The rotating bell of a drone motor needs an end cap that joins shaft, magnet ring and propeller. Heights are measured down from the propeller's seat. An 8.04 mm shaft is pressed in, its collar stopping at 5 mm. A steel ring, 52 mm outside and 47.6 mm H7 inside, has its upper edge at 5.5 mm. It holds fourteen magnets 8.4 mm wide, evenly spaced, with their upper ends at 7 mm. The fixed stator core, 43 mm across, reaches up to 7 mm. Its coils reach up to 4.8 mm, between radii of 11.4 and 19.4 mm, and need cooling air. An M8 nut clamps the propeller's 28 mm plastic hub on the seat, which must not slip. Peak torque is 1.1 N m, top speed 9,600 rpm, and the ring must stay tight at −10 °C. Yearly need: 1,600, four to an aircraft.

Concentricity comes first, so bore, spigot and seat are turned from 6061-T6 bar; windows and slots are milled afterwards.

The spigot is 47.69 mm h7. In the worst pairing 0.04 mm of press remains, and frost takes 0.017 mm of that, because aluminium shrinks more than steel. Fourteen slots, 8.5 mm wide, leave fingers at the spigot's lower edge that space the magnets.

A recess with its ceiling 3.8 mm below the seat clears the coils by 1 mm. Six spokes, 4 mm wide, leave windows for air. At 1.1 N m each carries about 16 N at its root, so they could be thin.

The hub is bored 8 mm, which gives 0.04 mm of press on the shaft, with a lead-in below. Thirty V grooves, 0.4 mm deep, cross the seat, and the nut draws the plastic hub onto their ridges.

The part in build123d (millimetres):

```python
"""Bell cap. Z points up, and the propeller's seat lies at Z = 30 (CAP_TOP)."""

from math import sqrt
from build123d import *

CORNER_R = 2
STATOR_Z = 9
STATOR_H = 14
STATOR_TOP = STATOR_Z + STATOR_H
BELL_D = 52
RING_TOP = 24.5
RING_WALL = 2.2
RING_BORE = BELL_D - 2 * RING_WALL
POLES = 14
MAGNET_W = 8.4
SPIGOT_BORE, SPIGOT_Z, MAGNET_SLOT_W = 44.4, 21.5, MAGNET_W + 0.1
CAP_HUB_D, CAP_HUB_Z, CAP_RECESS_D, CAP_RECESS_Z, CAP_TOP = 16, 25, 41, 26.2, 30
CAP_CROWN = [(BELL_D / 2, 25.3), (24, 27.4), (20.5, 29), (11, CAP_TOP)]
SPOKES, SPOKE_W, WINDOW_RADII = 6, 4, (11.5, 20)
RING_PRESS = 0.09
LEAD_IN = 0.4
SERRATIONS, SERRATION_DEPTH, SERRATION_RADII = 30, 0.4, (6.5, 15)  # the nut draws the propeller's hub onto their ridges
SHAFT_D = 8
BELOW = (Align.CENTER, Align.CENTER, Align.MAX)


def turned(profile):
    """A body of revolution about Z, from (radius, height) points."""
    with BuildPart(mode=Mode.PRIVATE) as body:
        with BuildSketch(Plane.XZ):
            Polygon(*profile, align=None)
        revolve(axis=Axis.Z)
    return body.part


def cap_outside():
    spigot = (RING_BORE + RING_PRESS) / 2
    return [(spigot - 0.3, SPIGOT_Z), (spigot, SPIGOT_Z + 0.5), (spigot, RING_TOP), (BELL_D / 2, RING_TOP)] + CAP_CROWN


def cap_windows():
    with BuildSketch(mode=Mode.PRIVATE) as windows:
        Circle(WINDOW_RADII[1] - 0.2)
        Circle(WINDOW_RADII[0], mode=Mode.SUBTRACT)
        with PolarLocations(BELL_D / 4, SPOKES, start_angle=180 / SPOKES):
            Rectangle(BELL_D / 2, SPOKE_W, mode=Mode.SUBTRACT)
        fillet(windows.vertices(), CORNER_R)
    return windows.sketch


bore = SHAFT_D / 2
with BuildPart() as part:
    add(turned(cap_outside() + [(bore, CAP_TOP), (bore, CAP_HUB_Z + LEAD_IN), (bore + LEAD_IN, CAP_HUB_Z),
                                (SPIGOT_BORE / 2, CAP_HUB_Z), (SPIGOT_BORE / 2, SPIGOT_Z)]))
    with BuildSketch(Plane.XY.offset(CAP_HUB_Z)):  # room for the coils
        Circle(CAP_RECESS_D / 2)
        Circle(CAP_HUB_D / 2, mode=Mode.SUBTRACT)
    extrude(amount=CAP_RECESS_Z - CAP_HUB_Z, mode=Mode.SUBTRACT)
    extrude(cap_windows(), amount=CAP_TOP, mode=Mode.SUBTRACT)
    with Locations((0, 0, STATOR_TOP)), PolarLocations(RING_BORE / 2, POLES):  # the fingers that are left space the magnets
        Box(8, MAGNET_SLOT_W, 2, align=BELOW, mode=Mode.SUBTRACT)
    near, far = SERRATION_RADII
    with Locations((0, 0, CAP_TOP)), PolarLocations((near + far) / 2, SERRATIONS):
        Box(far - near, SERRATION_DEPTH * sqrt(2), SERRATION_DEPTH * sqrt(2), rotation=(45, 0, 0), mode=Mode.SUBTRACT)

result = part.part
```
